- Two of these beams cross the stand of a tilting furnace from side to side, low under the body. The rear one carries the rubber buffers on which the body comes to rest; the front one only ties the two sides.
- Datum: x = 0 in the furnace's middle, z = 0 on the floor.
- Each end stands on a leg, 50 wide and 80 deep, centred at x = ±416, with its top at z = 90.
- The strip under the buffers lies on the beam at z = 140. The four buffers stand at x = ±81 and ±243.
- Cylinder lugs beside the front beam limit its length to x = ±472, end caps included.
- Load: the body with a full charge weighs 6.2 kN. Its middle lies 250 behind the trunnions and the buffers 555 behind them, so the buffers take 6.2 x 250 / 555 = 2.8 kN.
- The ends are welded shut, and the stand is then heated for stress relief.
- 120 a year; hot, dusty hall.

Between the legs' tops and the buffer strip there are 50 mm of height, so the beam is an 80 x 50 x 4 tube of S235 laid flat. The 80 mm side matches the legs' depth and gives the strip a broad seat. It is sawn to 882 mm; both ends are then flush with the legs' outer faces and stay clear of the cylinder lugs.

Four buffers share 2.8 kN, 0.7 kN each. The moment in the middle is 1.4 kN x 416 mm - 0.7 kN x (81 + 243) mm = 356 N·m. With a section modulus of about 15,000 mm³ that gives some 24 MPa, far below the yield of S235.

A 5 mm hole in the middle of the underside lets air out when the closed tube is heated. It lies on the tension side, which this low stress allows, and splashes from above can't fall into it. The front beam carries no buffers but has the same length and hole, so there is only one part to saw.

CAD program (FreeCAD, mm):

```python
"""Rest beam. Here z = 0 is the beam's top, which lies 140 above the floor; y = 0 is the beam's middle."""

import FreeCAD as App
import Part
from FreeCAD import Vector

WELD_VENT = 5  # in each tube that is welded shut
BASE_H = 50
TUBE_WALL = 4
RAIL_W = 80
REST_HALF = 441


def rounded_bar(u0, u1, v0, v1, radius, start, end):
    """A bar along X with its long edges rounded; u and v are y and z."""
    bar = Part.makeBox(end - start, u1 - u0, v1 - v0, Vector(start, u0, v0))
    long_edges = [e for e in bar.Edges if abs(e.tangentAt(e.FirstParameter).x) > 0.99]
    return bar.makeFillet(radius, long_edges)


def box_tube(u0, u1, v0, v1, wall, start, end):
    outer = rounded_bar(u0, u1, v0, v1, 1.5 * wall, start, end)
    inner = rounded_bar(u0 + wall, u1 - wall, v0 + wall, v1 - wall, 0.5 * wall, start, end)
    return outer.cut(inner)


tube = box_tube(-RAIL_W / 2, RAIL_W / 2, -BASE_H, 0, TUBE_WALL, -REST_HALF, REST_HALF)
vent = Part.makeCylinder(WELD_VENT / 2, TUBE_WALL, Vector(0, 0, -BASE_H))

result = tube.cut(vent)
Part.show(result)
```
